Each trunnion of a welding positioner turns in two bearings, one pressed into each end of a steel hub. The hub's bore is 90 mm and 146 mm long, and grease enters at its middle. A ground steel pin of 74.96 mm runs through both. On the hub's inner face a steel thrust washer of 95 mm outside diameter rubs, and on its outer face the pin's 100 mm head. The gaps there allow for 4 mm of bearing material on each face. One trunnion carries up to 40 kN, possibly most of it on the inner bearing. It swings through 135° at 0.37 rpm, many times a day, in grinding dust. With four to a machine, we use 120 a year.

Slow swinging under a heavy load suits greased bronze. Rolling bearings would stand in the same spots under the same rollers and need seals against the dust.

The bush is 40 mm deep with a 4 mm flange. Two of them offer 2 × 75 × 44 mm, so 40 kN is 6 MPa, and 12 MPa if one carries everything. Between them the hub keeps 66 mm free as a grease store.

The flange is 115 mm across, wider than both washer and pin head, so steel never rubs on the hub's face.

The outside is 90.08 mm, a press fit of 0.08 mm. Pressing closes the bore by about 0.06 mm, so it is turned to 75.12 mm and ends with about 0.1 mm of play on the pin. Outside, bore and flange are turned in one chucking from hollow bar, which keeps them true to each other.

The model, in build123d:

```python
"""Trunnion bush."""

from build123d import *

def stepped(z, steps, chamfer=1, bore=False):
    """Outline (diameter, z) of a turned face from z upward; a step is (diameter, up to z); its edges are chamfered."""
    way, points = (1 if bore else -1), []
    for k, (d, top) in enumerate(steps):
        low, high = (chamfer if not 0 <= n < len(steps) else max(0, min(chamfer, way * (steps[n][0] - d) / 4)) for n in (k - 1, k + 1))
        points += [(d + 2 * way * low, z), (d, z + low)] if low > 0.2 else [(d, z)]
        points += [(d, top - high), (d + 2 * way * high, top)] if high > 0.2 else [(d, top)]
        z = top
    return points


TRUNNION_D, BUSH_D, BUSH_L, BUSH_FLANGE = 75, 90, 40, (115, 4)
BUSH = stepped(-BUSH_L, [(BUSH_D + 0.08, 0), BUSH_FLANGE], 0.5)
BUSH_BORE = stepped(-BUSH_L, [(TRUNNION_D + 0.12, BUSH_FLANGE[1])], bore=True)  # it closes by about 0.06 as it is pressed in


def section(outside, bore=None):
    """Half section of a turned piece about z."""
    bore = bore or [(0, outside[0][1]), (0, outside[-1][1])]
    with BuildSketch(Plane.XZ) as half:
        Polygon(*[(d / 2, z) for d, z in outside + bore[::-1]], align=None)
    return half.sketch


with BuildPart() as bush:
    revolve(section(BUSH, BUSH_BORE), Axis.Z)

result = bush.part
```
